The cuff on the index finger would slide off toward the knuckle if nothing stopped it. Close its front end so that it bears on the fingertip.

The cuff is of 2 mm napped neoprene. Its front rim is 14.8 mm across inside and 18.8 outside, within 6° of square to the finger's axis. The cuff is a wrap, open along its whole length: its two ends stand 14° apart, which is about 2 mm at this rim. Ahead of the rim the finger ends in a dome of 7.4 mm radius. The cord pulls the cuff back with up to 6.3 N in a tight fist, and the tip may have to take all of it. The fingertip touches whatever the wearer holds, so no ridge may lie across it. Fifty a year.

A cap that fits the dome spreads the thrust. Over 172 mm² of fingertip, 6.3 N is 37 kPa at worst, and on a flat end it would all come on one spot.

I use the cuff's kind of cloth, napped neoprene of 2 mm, so that both edges of the seam stretch alike. Cut flat, it would need darts, and their seams would cross the fingertip. It is therefore blocked over a ball-ended peg, which leaves a smooth half sphere.

The inside radius is 7.4 mm and the outside 9.4, so the cap's edge meets the cuff's rim face to face. The one seam runs round the finger behind the dome, from one end of the wrap to the other. It is about 51 mm long and carries 0.12 N for each millimetre.

The part in CadQuery (millimetres):

```python
"""Index tip. The cap that closes the index cuff."""

import math

import cadquery as cq

CUFFS = {"index": (5.5, 14.6, -4), "middle": (12, 15.5, -11), "ring": (9, 18, -9), "little": (8, 18.3, -4)}
CLOTH_T = 2
FINGERS = {
    "index": ((-89, 32, 4.5), (-8, -2), (42, 26, 22), (10.5, 9.5, 9.3, 7.4)),
    "middle": ((-94, 10, 8), (-3, 7), (49, 30, 25), (10.5, 9.7, 9.3, 7.7)),
    "ring": ((-89, -10.5, 7), (3, 9), (46, 29, 25), (9.8, 8.8, 8.5, 6.8)),
    "little": ((-81, -28.5, 4), (6, 9), (36, 22, 18), (9, 8.4, 8.2, 6.8)),
}


def cuff_radius(finger, x):
    """Inside of a cuff as it is cut, x past the end joint: a cone that lies on the finger from rim to rim."""
    _, _, lengths, radii = FINGERS[finger]
    before, tip = CUFFS[finger][0], lengths[2] - radii[3]
    rear = radii[2] + (radii[1] - radii[2]) * before / lengths[1]
    return rear + (radii[3] - rear) * (x + before) / (tip + before)


r = cuff_radius("index", CUFFS["index"][1])
outer = r + CLOTH_T
c45 = math.sqrt(0.5)

cap = (
    cq.Workplane("XY")
    .moveTo(r, 0)
    .lineTo(outer, 0)
    .threePointArc((outer * c45, outer * c45), (0, outer))
    .lineTo(0, r)
    .threePointArc((r * c45, r * c45), (r, 0))
    .close()
    .revolve(360, (0, 0, 0), (1, 0, 0))
)

result = cap
```
